The shoulder and the elbow of an underwater electric arm each turn on one of these, 60 a year in all. Measured from the joint's middle, a fork's polymer bushes of 12 mm bore lie 31 to 41 mm out on each side and swing through 120°; steel flanges of 12 mm bore, fixed to the arm's side plates, follow from 41.1 to 52.1 mm, and against each flange's outer end sits a nut with an M8 thread that reaches to 63.1 mm. At worst one bush presses with 8 kN at rest, in seawater, and the nuts must never squeeze the fork, which has 0.1 mm of end play on each side.

The load bends the axle between the bush's middle and the flange's, 10.6 mm apart: 8000 × 10.6 / 168 mm³ is about 505 MPa. Annealed 316 would yield, so the axle is turned from strain-hardened 316 bar of 690 MPa, which also stands seawater.

The body is 11.95 mm in diameter, a running fit in the 12 mm bushes, which see 8000 / (12 × 10) = 67 MPa. It measures 104.2 mm between its shoulders, exactly the distance over the two flanges. The nuts therefore stop on the shoulders, and the fork keeps its end play.

Each end carries an M8 thread up to 62.6 mm from the middle, just inside the nut. An undercut of 6.2 mm diameter and 2.65 mm length lets the nut run right up to its shoulder. Small chamfers lead the axle through bushes and flanges. Both ends are alike, so it goes in either way round.

The part in OpenSCAD (millimetres):

```openscad
// Arm axle.

$fn = 96;

PLAY = 0.05;  // running fits, taken off the shaft
LEAD = 0.5;  // lead-in chamfers
MODULE_R = 41;
FLANGE_T = 7;
END_PLAY = 0.1;
PIVOT_HUB = 4;
AXLE_D = 12;
AXLE_THREAD = 8;
AXLE_END = 10.5;
ARM_IN = MODULE_R + END_PLAY + FLANGE_T;

ARM_AXLE_HALF = ARM_IN + PIVOT_HUB;
d = AXLE_D;
half = ARM_AXLE_HALF;

r = (d - PLAY) / 2;
end = half + AXLE_END;
thread = AXLE_THREAD / 2;
relief = 3.1;

// (radius, z) corners of the upper half
side = [
    [r, half - LEAD],
    [r - LEAD, half],
    [relief, half],
    [relief, half + 2.65],
    [thread, half + 2.65],
    [thread, end - 1],
    [thread - 1, end],
    [0, end]
];

rotate_extrude()
    polygon(concat(
        [for (i = [len(side) - 1 : -1 : 0]) [side[i][0], -side[i][1]]],
        side
    ));
```
